This cross bar joins the two arms of a deck chair's prop and drops into notches in the seat rails to set the recline. The arms' inner faces are 558 mm apart, with round-ended mortises of 32 x 14 mm, 16.5 mm deep, long side along the arms; the seat rails are 21 mm thick, centred 242.7 mm on either side of the bar's middle, and their notches are vees of 65 to 90° with a 5 mm root radius. The bar's contact edge must be round, centred 8 mm beyond the mortises' centre and away from the arms' pivots. Each rail pushes back along the arms with about 600 N. It works outdoors, is handled whenever the back is moved, and 1,500 are needed a year.

The bar must find its seat in vees of two angles, so its working edge is a half-round nose of 10 mm radius. That is twice the notches' root radius, and the nose bears on both flanks. The section is 36 mm wide along the arms and 20 mm thick, which puts the nose's centre 8 mm beyond the middle; the back edge is square with 2 mm radii.

Each rail pushes 36 mm from an arm: 600 x 36.3 = 22 Nm, or about 6 MPa, which is low for acacia.

The profile is moulded in long lengths and sawn. Round-ended tenons, 31.8 x 13.8 x 16 mm, are then routed with their shoulders 558 mm apart. These two joints alone hold the prop together, so each tenon also has a 2.6 mm cross hole, 8 mm from the shoulder, for a locking screw beside the glue.

CAD program (FreeCAD, mm):

```python
"""Prop bar."""

import FreeCAD as App
import Part
from FreeCAD import Vector

WIDTH = 600
RAIL_T = 21
EDGE_R = 2
PROP_W = 36
PROP_R = 10  # half-round nose that seats in the notches
MORTISE_W = 32
MORTISE_T = 14
TENON_L, GLUE_GAP, LEAD_IN = 16, 0.2, 1
SCREW_AT = 8
PILOT_D = 2.6
PROP_IN = WIDTH - 2 * RAIL_T  # between the arms, which are as thick as the seat rails

# The bar between the shoulders
x = -PROP_IN / 2
a = Vector(x, -PROP_W / 2, -PROP_R)
b = Vector(x, PROP_W / 2 - PROP_R, -PROP_R)
c = Vector(x, PROP_W / 2 - PROP_R, PROP_R)
d = Vector(x, -PROP_W / 2, PROP_R)
profile = Part.Wire([
    Part.LineSegment(a, b).toShape(),
    Part.Arc(b, Vector(x, PROP_W / 2, 0), c).toShape(),
    Part.LineSegment(c, d).toShape(),
    Part.LineSegment(d, a).toShape(),
])
bar = Part.Face(profile).extrude(Vector(PROP_IN, 0, 0))
back_edges = [
    e for e in bar.Edges
    if e.BoundBox.XLength > PROP_IN / 2 and e.CenterOfMass.y < -PROP_W / 2 + 0.01
]
bar = bar.makeFillet(EDGE_R, back_edges)

# Round-ended tenons
x = -PROP_IN / 2 - TENON_L
r = (MORTISE_T - GLUE_GAP) / 2
y = (MORTISE_W - GLUE_GAP) / 2 - r
a, b = Vector(x, -y, -r), Vector(x, y, -r)
c, d = Vector(x, y, r), Vector(x, -y, r)
slot = Part.Wire([
    Part.LineSegment(a, b).toShape(),
    Part.Arc(b, Vector(x, y + r, 0), c).toShape(),
    Part.LineSegment(c, d).toShape(),
    Part.Arc(d, Vector(x, -y - r, 0), a).toShape(),
])
tenons = Part.Face(slot).extrude(Vector(PROP_IN + 2 * TENON_L, 0, 0))
end_edges = [e for e in tenons.Edges if e.BoundBox.XLength < 1]
tenons = tenons.makeChamfer(LEAD_IN, end_edges)

# Pilot holes for the screws
pilots = [
    Part.makeCylinder(PILOT_D / 2, 2 * PROP_R, Vector(side * (PROP_IN / 2 + SCREW_AT), 0, -PROP_R))
    for side in (-1, 1)
]

result = bar.fuse(tenons).cut(pilots).removeSplitter()
Part.show(result)
```
